A gear outside a robot's forearm has to drive the wrist reducer inside it. Design the shaft between them, for 400 robots a year.

Take the mouth of the reducer's input as zero. The input has a Ø14 bore, 18 mm deep, with a 5 mm keyway and an M5 thread beyond its floor. Its outside diameter is 22 mm. The gear has the same bore and keyway; its hub starts 22 mm out and its outer face is at 38 mm. The reducer's own bearings guide the assembly, and nothing else supports the gear.

Torque peaks at 18 N m and reverses; speed reaches about 2,500 rpm. Keys are 5x5x12. The gear must come off from outside without opening the wrist.

The gear hangs on the reducer's input, so gear, shaft and input should be clamped into one stiff stack. I turn the shaft from C45 with two Ø13.98 ends and a Ø20 collar between them. The collar is 22 mm long: one side bears on the input's mouth, the other on the gear's hub.

A Ø5.5 bore runs right through. One long M5 screw passes from the gear side into the input's thread and clamps everything; removing it frees the gear. The outer end stops 0.2 mm short of the gear's face, so the washer presses on the gear.

Each end has a slot for a 12 mm key. At 18 N m the key force is 18 / 0.007 m = 2.6 kN, or about 145 MPa on its 7 mm straight flank, which bears over 2.5 mm of depth. Only 1.25 mm remains between slot and bore, so the bore is no wider than the screw needs.

CAD program (build123d, mm):

```python
"""Input shaft. The mouth of the reducer's input is at z = -3, and the gear lies toward -z."""

import math
from collections import namedtuple
from build123d import *

PLAY = 0.04  # half of it comes off the diameter of each end that slips into its bore
DRILL_POINT = 140
CLEARANCE = {4: 4.5, 5: 5.5, 6: 6.6, 8: 9, 10: 11, 12: 13.5, 16: 17.5, 20: 22}
KEY = {14: (5, 2), 24: (8, 3), 35: (10, 3)}  # DIN 6885 by shaft: width, height above the shaft


def facing(way, x=0, y=0, z=0):
    """A place whose z looks along one axis of the part."""
    normal = Vector(*(float(way[0] + "1") * (way[1] == axis) for axis in "XYZ"))
    return Plane((x, y, z), x_dir=(0, 1, 0) if way[1] == "X" else (1, 0, 0), z_dir=normal).location


def oblong(x0, x1, y0, y1, radius=0):
    return [(x0, y0, radius), (x1, y0, radius), (x1, y1, radius), (x0, y1, radius)]


def corners(points):
    """For each corner (x, y, radius) of a polygon: where its round begins, its middle and its end."""
    spots, out = [Vector(*p[:2]) for p in points], []
    for k, (here, point) in enumerate(zip(spots, points)):
        radius = point[2] if len(point) > 2 else 0
        back, on = (spots[k - 1] - here).normalized(), (spots[(k + 1) % len(spots)] - here).normalized()
        half = math.acos(max(-1, min(1, back.dot(on)))) / 2
        run = radius / math.tan(half)
        middle = here + (back + on).normalized() * (radius / math.sin(half) - radius) if radius else None
        out.append((here + back * run, middle, here + on * run))
    return out


def outline(points):
    """A sketch through corners (x, y) or (x, y, radius)."""
    rounds, edges = corners(points), []
    for (start, middle, end), (following, _, _) in zip(rounds, rounds[1:] + rounds[:1]):
        if middle is not None:
            edges.append(Edge.make_three_point_arc(start, middle, end))
        if (following - end).length > 1e-6:
            edges.append(Edge.make_line(end, following))
    return Face(Wire(edges))


def pad(points, low, high, at=Pos(), mode=Mode.ADD):
    """Extrudes an outline between two heights of a place."""
    return extrude(at * Pos(0, 0, low) * outline(points), high - low, dir=Plane(at).z_dir, mode=mode)


def turn(profile, at=Pos(), mode=Mode.ADD, arc=360):
    """Revolves corners (radius, height) or (radius, height, round) about the z of a place."""
    return revolve(at * Rot(90, 0, 0) * outline(profile), Axis(at.position, Plane(at).z_dir), arc, mode=mode)


Holes = namedtuple("Holes", "places drill depth thread thread_depth sink sink_depth fine reamed point", defaults=(0, 0, 0, 0, 0, False, DRILL_POINT))
Slots = namedtuple("Slots", "places outline size depth")


def drill(*groups):
    """Cuts groups of holes, each with its counterbore, thread and drill point, and groups of slots."""
    tools = [place * Solid.extrude(outline(h.outline), (0, 0, -h.depth)) for h in groups if isinstance(h, Slots) for place in h.places]
    for h in (h for h in groups if isinstance(h, Holes)):
        steps = [(d / 2, z) for d, z in ((h.sink, h.sink_depth), (h.thread, h.thread_depth), (h.drill, h.depth)) if d]
        profile, top = [(0, 0)], 0
        for r, z in steps:
            profile += [(r, -top), (r, -z)]
            top = z
        profile.append((0, -top - h.drill / 2 / math.tan(math.radians(h.point / 2))))
        tool = Solid.revolve(Rot(90, 0, 0) * outline(profile), 360, Axis.Z)
        tools += [place * tool for place in h.places]
    add(tools, mode=Mode.SUBTRACT)


Motor = namedtuple("Motor", "frame corner length flange cap spigot bolt_circle bolt shaft shaft_length draw_bolt")
WRIST_MOTOR = Motor(90, 22, 112, 10, 22, 80, 100, 6, 14, 33, 5)
TRAIN_FROM, TRAIN_WIDTH, GEAR_HUB = 107, 14, 2  # the wrist trains, from the forearm's middle
FORK_GAP = 80
FOREARM_SIDE = 100
TRAIN_TO = TRAIN_FROM + TRAIN_WIDTH
TRUNNION_FLANGE = (92, TRAIN_FROM - GEAR_HUB - FOREARM_SIDE)
KEY_LENGTH = 12
Turned = namedtuple("Turned", "outside bore")


def steps(*sections, ends=0.5):
    """Corners of cylinders (diameter, from, to) in a row, with a chamfer at both ends (negative in a bore)."""
    points = [(d, z) for d, low, high in sections for z in (low, high)]
    (d0, z0), (d1, z1) = points[0], points[-1]
    return [(d0 - 2 * ends, z0), (d0, z0 + abs(ends)), *points[1:-1], (d1, z1 - abs(ends)), (d1 - 2 * ends, z1)] if ends else points


def revolved(shape):
    bore = shape.bore or [(0, shape.outside[0][1]), (0, shape.outside[-1][1])]
    return turn([(d / 2, z) for d, z in shape.outside + bore[::-1]])


TRUNNION_END = FOREARM_SIDE + TRUNNION_FLANGE[1]
INPUT_END, INPUT_SHOULDER, INPUT_DEPTH, INPUT_KEYS = FORK_GAP - TRAIN_TO + 0.2, FORK_GAP - TRUNNION_END, 14, (-33, 6)
INPUT_SHAFT = Turned(steps((WRIST_MOTOR.shaft - PLAY / 2, INPUT_END, INPUT_SHOULDER), (20, INPUT_SHOULDER, -3), (WRIST_MOTOR.shaft - PLAY / 2, -3, INPUT_DEPTH)),
                     steps((CLEARANCE[5], INPUT_END, INPUT_DEPTH), ends=0))


def turned_piece(shape, *holes):
    with BuildPart() as piece:
        revolved(shape)
        if holes:
            drill(*holes)
    return piece.part


def keyed_shaft(shape, keys, *holes):
    width, height = KEY[WRIST_MOTOR.shaft]
    with BuildPart() as shaft:
        add(turned_piece(shape, *holes))
        for z in keys:
            pad(oblong(-width / 2, width / 2, z - KEY_LENGTH / 2, z + KEY_LENGTH / 2, width / 2), WRIST_MOTOR.shaft / 2 + height - width, 10, facing("+X"), Mode.SUBTRACT)
    return shaft.part


result = keyed_shaft(INPUT_SHAFT, INPUT_KEYS)
```
